This is the servo's frame, 100,000 a year. x runs from mid-case toward the output, z up from the base; all axes lie at y = 0.

- Covers meet it at z 4.2 and 25; the upper is 38.2 x 18.2 inside, and holds the output's upper bearing and the upper ends of both gear pins. It passes a 41 x 20.5 opening.
- Motor: 16 x 17, shaft up, x -10.6, front face z 23, boss 4.5, two M1.6 threads at y ±5.2. Its 3.84 pinion ends at z 27.3.
- 2 mm gear pins: x -1.6 from z 23, and x -10.8 from z 29.3.
- First wheel: 15.4 across, z 25.7 to 27.1, its hub running at 25.6. Second gear: hollow 7.4 wide from z 27.6, its hub running at 31.4.
- Output bearing: bore 6, x 9.4, z 27.6 to 30.1, 89 N. A 12 mm potentiometer hangs below, its 3.5 shaft passing through; ear screws, 1.7 mm, ±7.7 from its axis in x, the ears seating at z 18.8. Its terminal tongue, 7 wide, reaches out to y 7.8.
- Four 2 mm screws at ±17.8, ±7.8.
- Circuit board: top at z 5.8.
- Lead seal: 6 x 3, at the output end above z 4.2.

One moulding has to hold the motor, both pins and the bearing, because their spacing sets the gear mesh. I mould it in PA6-GF30 with 1.1 mm walls and 0.6 degrees of draft.

The second pin stands almost over the motor shaft. A pedestal with a roof at z 27.6 covers the pinion and carries that pin. Its side is open so that the first wheel can reach in, and it is slim enough for the second gear's hollow. Both pin sockets are 1.98 mm, a light press.

The bearing sits on a hollow boss of 5.99 mm with a 4 mm bore for the potentiometer's shaft. At 89 N its foot sees about 20 MPa. Eight ribs on the upper lip stand 0.03 mm into the top cover's wall and crush, which centres the cover without play.

The 20.8 mm screw holes are cored from both ends, so they are narrowest, 2.2 mm, at mid-length. Ribs inside end in ledges at z 5.8 for the board.

CAD program (CadQuery, mm):

```python
"""Middle case."""

import math
import cadquery as cq

LENGTH, WIDTH, CORNER_R = 40, 20, 1
WALL = 1.1
DRAFT, SHUT_OFF = 0.6, 3
BASE_SEAM, DECK = 4.2, 25
FOOT_GROWTH = 0.1  # the middle case is drafted from its lower rim, which stands out this far
LIP_T, LIP_H, LIP_PLAY = 0.8, 0.8, 0.1
CRUSH_R, CRUSH, CRUSH_X, CRUSH_Y = 0.4, 0.03, 14, 4.2  # ribs on the deck's lip centre the top cover, and so both bearings, without play
LEAD_IN, INSIDE_R, INSIDE_CORNER_R = 0.3, 0.3, 0.5
SCREW_X, SCREW_Y = 17.8, 7.8
SCREW_HOLE = 2.2
COLUMN_R, COLUMN_CLEAR_R = 2.05, 2.25
COVER_WALL = 0.9
BLEND = 0.2
OUTPUT_X = 9.4
CENTRE_X = OUTPUT_X - 11
FAR_X = CENTRE_X - 9.2
MOTOR_X = CENTRE_X - 9
DECK_UNDER = 23
CENTRE_PIN_Z, FAR_PIN_Z = DECK_UNDER, 29.3
DECK_SOCKET = 1.98
SOCKET_BOSS_D = 4.2
END_PLAY = 0.1
THRUST = 0.1
CENTRE_BOSS_TOP = 25.6
WHEEL_2_Z = 27.6
HUB_2_H = 5.6
HUB_2_ROOF = 1.7
PINION_2_Z = WHEEL_2_Z + HUB_2_H
OUTPUT_Z = 27.6
BEARING_W = 2.5
STUB_D = 5.99  # the deck's boss, a push fit in the lower bearing
COLLAR_D = 6.8
PEDESTAL_D, PEDESTAL_ROOF, PEDESTAL_ROOF_T, PEDESTAL_BOSS_D = 6.8, 27.6, 1.1, 3.8
PEDESTAL_FRONT, PEDESTAL_WINDOW = 2.2, 1  # from the far pin toward gear 1
PEDESTAL_TOP = PINION_2_Z - HUB_2_ROOF - THRUST
RIB_T = 0.95
CRADLE_DEPTH, CRADLE_PLAY, CRADLE_RIB_X, CRADLE_GAP = 4, 0.1, 4.8, 3.2
LEDGE_Y = 8.3
POT_SEAT_DEPTH, POT_PLAY = 2.8, 0.05
POT_PILOT = 1.4
POT_PILOT_DEPTH = 5
POT_BOSS_D, POT_BOSS_H = 3.8, 4.2  # the potentiometer seats on these by its two ears, and stands clear of the deck
MOTOR_D = 16
MOTOR_PILOT = 4.51
MOTOR_SCREW_Y = 5.2
MOTOR_SCREW_HOLE = 1.8
POT_D = 12
POT_H = 4.5
POT_SHAFT_HOLE = 4
POT_TONGUE_W = 7
POT_EAR_X = 7.7
BOARD_Z, BOARD_T = 5, 0.8  # BOARD_Z is the face with the parts, which looks down
GROMMET_W = 6
GROMMET_H = 3


def tan(degrees):
    return math.tan(math.radians(degrees))


def level(z, x=0):
    return cq.Workplane("XY", origin=(x, 0, z))


SCREWS = [(sx * SCREW_X, sy * SCREW_Y) for sx in (-1, 1) for sy in (-1, 1)]
MOTOR_SCREWS = [(MOTOR_X, side * MOTOR_SCREW_Y) for side in (-1, 1)]
POT_SCREWS = [(OUTPUT_X + side * POT_EAR_X, 0) for side in (-1, 1)]


def pin_socket(x, diameter, mouth, floor):
    """A blind socket for a gear pin, with its lead-in."""
    return (
        cq.Workplane("XZ", origin=(x, 0, 0))
        .polyline([(0, mouth), (diameter / 2 + LEAD_IN, mouth), (diameter / 2, mouth - LEAD_IN), (diameter / 2, floor), (0, floor)])
        .close()
        .revolve(360, (0, 0, 0), (0, 1, 0))
    )


def pedestal_outside():  # the hood over the motor pinion that carries the far pin
    front_y = math.sqrt((PEDESTAL_D / 2) ** 2 - PEDESTAL_FRONT**2)
    return (
        level(DECK_UNDER, FAR_X)
        .moveTo(PEDESTAL_FRONT, front_y)
        .threePointArc((-PEDESTAL_D / 2, 0), (PEDESTAL_FRONT, -front_y))
        .close()
        .extrude(PEDESTAL_ROOF + PEDESTAL_ROOF_T - DECK_UNDER, taper=SHUT_OFF)
    )


def middle_case_room():  # the room under the deck, with what hangs into it left standing
    half_l, half_w = LENGTH / 2 + FOOT_GROWTH - WALL, WIDTH / 2 + FOOT_GROWTH - WALL
    x, y = SCREW_X - COLUMN_R, SCREW_Y - COLUMN_R
    plan = (
        cq.Sketch()
        .polygon([
            (half_l, -y), (half_l, y), (x, y), (x, half_w),
            (-x, half_w), (-x, y), (-half_l, y), (-half_l, -y),
            (-x, -y), (-x, -half_w), (x, -half_w), (x, -y), (half_l, -y),
        ])
        .vertices(">X or <X or >Y or <Y")
        .fillet(INSIDE_CORNER_R)
        .reset()
        .vertices(cq.selectors.BoxSelector((-x - 0.1, -y - 0.1, -1), (x + 0.1, y + 0.1, 1)))
        .fillet(COLUMN_R)
        .reset()
    )
    room = (
        level(BASE_SEAM)
        .placeSketch(plan)
        .extrude(DECK_UNDER - BASE_SEAM, taper=DRAFT)
        .faces(">Z")
        .edges()
        .fillet(INSIDE_R)
    )
    # ribs that end in ledges for the board
    rib_h = DECK_UNDER - BOARD_Z - BOARD_T
    growth = 2 * rib_h * tan(DRAFT)
    ledges = (
        level(DECK_UNDER)
        .rarray(2 * abs(MOTOR_X), 2 * LEDGE_Y + 2, 2, 2)
        .rect(RIB_T + growth, 2 + growth)
        .extrude(-rib_h, taper=DRAFT)
    )
    # cradle round the motor, open under the centre pin
    cradle_r = MOTOR_D / 2 + CRADLE_PLAY
    rib_end = CRADLE_RIB_X + RIB_T
    cradle = (
        level(DECK_UNDER, MOTOR_X)
        .circle(cradle_r + RIB_T)
        .extrude(-CRADLE_DEPTH, taper=DRAFT)
        .union(level(DECK_UNDER, MOTOR_X + rib_end / 2).rect(rib_end, WIDTH).extrude(-CRADLE_DEPTH, taper=DRAFT))
        .cut(level(DECK_UNDER, MOTOR_X + CRADLE_RIB_X - LENGTH / 2).rect(LENGTH, LENGTH).extrude(-CRADLE_DEPTH, taper=-DRAFT))
        .cut(level(DECK_UNDER, MOTOR_X).circle(cradle_r).extrude(-CRADLE_DEPTH, taper=-DRAFT))
        .cut(level(DECK_UNDER, MOTOR_X).rect(LENGTH, CRADLE_GAP).extrude(-CRADLE_DEPTH, taper=-DRAFT))
    )
    # seat of the potentiometer, open for its tongue; a boss for each ear, one tied to the end wall; the rib that the centre pin stops on
    seat = (
        level(DECK_UNDER, OUTPUT_X)
        .circle(POT_D / 2 + POT_PLAY + RIB_T)
        .extrude(-POT_SEAT_DEPTH)
        .union(
            level(DECK_UNDER, OUTPUT_X + POT_BOSS_D / 2)
            .slot2D(2 * POT_EAR_X + 2 * POT_BOSS_D, POT_BOSS_D)
            .extrude(-POT_BOSS_H, taper=DRAFT)
        )
        .union(level(DECK_UNDER, CENTRE_X + 1).rect(2 + RIB_T, RIB_T).extrude(-POT_SEAT_DEPTH))
        .cut(level(DECK_UNDER, OUTPUT_X).circle(POT_D / 2 + POT_PLAY).extrude(-POT_H, taper=-DRAFT))
        .cut(
            level(DECK_UNDER, OUTPUT_X)
            .moveTo(0, POT_D / 2)
            .rect(POT_TONGUE_W + 2 * POT_PLAY, POT_D / 2)
            .extrude(-POT_H)
        )
    )
    return room.cut(ledges).cut(cradle).cut(seat)


def middle_case_outside():
    plan = (
        cq.Sketch()
        .rect(LENGTH + 2 * FOOT_GROWTH, WIDTH + 2 * FOOT_GROWTH)
        .vertices()
        .fillet(CORNER_R + FOOT_GROWTH)
        .reset()
    )
    return level(BASE_SEAM).placeSketch(plan).extrude(DECK - BASE_SEAM, taper=DRAFT)


case = middle_case_outside().cut(middle_case_room())

# lip and crush ribs that locate the top cover
lip_l, lip_w = (size - 2 * (COVER_WALL + LIP_PLAY) for size in (LENGTH, WIDTH))
lip = (
    level(DECK)
    .rect(lip_l, lip_w)
    .extrude(LIP_H)
    .faces(">Z")
    .edges()
    .chamfer(LEAD_IN)
    .cut(level(DECK).rect(lip_l - 2 * LIP_T, lip_w - 2 * LIP_T).extrude(LIP_H))
    .cut(level(DECK).pushPoints(SCREWS).rect(2 * COLUMN_CLEAR_R, 2 * COLUMN_CLEAR_R).extrude(LIP_H))
)
case = case.union(lip)
reach = 2 * (LIP_PLAY + CRUSH - CRUSH_R)
for across_x, across_y in ((2 * CRUSH_X, lip_w + reach), (lip_l + reach, 2 * CRUSH_Y)):
    ribs = (
        level(DECK)
        .rarray(across_x, across_y, 2, 2)
        .circle(CRUSH_R)
        .extrude(LIP_H)
        .faces(">Z")
        .edges()
        .chamfer(BLEND)
    )
    case = case.union(ribs)

# hollow boss for the lower bearing; the inner ring stops on two ribs
boss = (
    level(DECK, OUTPUT_X)
    .circle(STUB_D / 2)
    .extrude(OUTPUT_Z + BEARING_W - END_PLAY - DECK)
    .faces(">Z")
    .edges()
    .chamfer(LEAD_IN)
    .union(level(DECK, OUTPUT_X).rect(2 * RIB_T, COLLAR_D).extrude(OUTPUT_Z - DECK))
    .union(level(DECK, OUTPUT_X).rect(RIB_T, lip_w - LIP_T).extrude(LIP_H))
)
height = OUTPUT_Z + BEARING_W - DECK_UNDER
case = case.union(boss).cut(level(DECK_UNDER, OUTPUT_X).circle(POT_SHAFT_HOLE / 2).extrude(height, taper=DRAFT))

# centre boss, and the pedestal with its window toward gear 1
pedestal = pedestal_outside()
window = (
    level(DECK_UNDER, FAR_X + PEDESTAL_WINDOW + PEDESTAL_D / 2)
    .rect(PEDESTAL_D, PEDESTAL_D)
    .extrude(PEDESTAL_ROOF - DECK_UNDER)
    .intersect(pedestal)
    .union(level(DECK_UNDER, MOTOR_X).circle(MOTOR_PILOT / 2).extrude(PEDESTAL_ROOF - DECK_UNDER))
)
case = (
    case.union(level(DECK, CENTRE_X).circle(SOCKET_BOSS_D / 2).extrude(CENTRE_BOSS_TOP - DECK))
    .union(pedestal)
    .union(level(PEDESTAL_ROOF, FAR_X).circle(PEDESTAL_BOSS_D / 2).extrude(PEDESTAL_TOP - PEDESTAL_ROOF))
    .cut(window)
    .cut(pin_socket(CENTRE_X, DECK_SOCKET, CENTRE_BOSS_TOP, CENTRE_PIN_Z))
    .cut(pin_socket(FAR_X, DECK_SOCKET, PEDESTAL_TOP, FAR_PIN_Z))
)

# screw holes; the long ones are cored from both ends
half = (DECK - BASE_SEAM) / 2
pot_pilot = (
    cq.Workplane("XZ")
    .polyline([
        (0, 0), (POT_PILOT / 2 + BLEND, 0), (POT_PILOT / 2, BLEND),
        (POT_PILOT / 2, POT_PILOT_DEPTH), (0, POT_PILOT_DEPTH),
    ])
    .close()
    .revolve(360, (0, 0, 0), (0, 1, 0))
)
case = case.cut(level(DECK).pushPoints(MOTOR_SCREWS).circle(MOTOR_SCREW_HOLE / 2).extrude(DECK_UNDER - DECK))
for x, y in POT_SCREWS:
    case = case.cut(pot_pilot.translate((x, y, DECK_UNDER - POT_BOSS_H)))
for way in (1, -1):
    case = case.cut(
        level(BASE_SEAM + half).pushPoints(SCREWS).circle(SCREW_HOLE / 2).extrude(way * half, taper=-DRAFT)
    )

# notch for the grommet
case = case.cut(level(BASE_SEAM, LENGTH / 2).rect(3 * WALL, GROMMET_W).extrude(GROMMET_H))

result = case
```
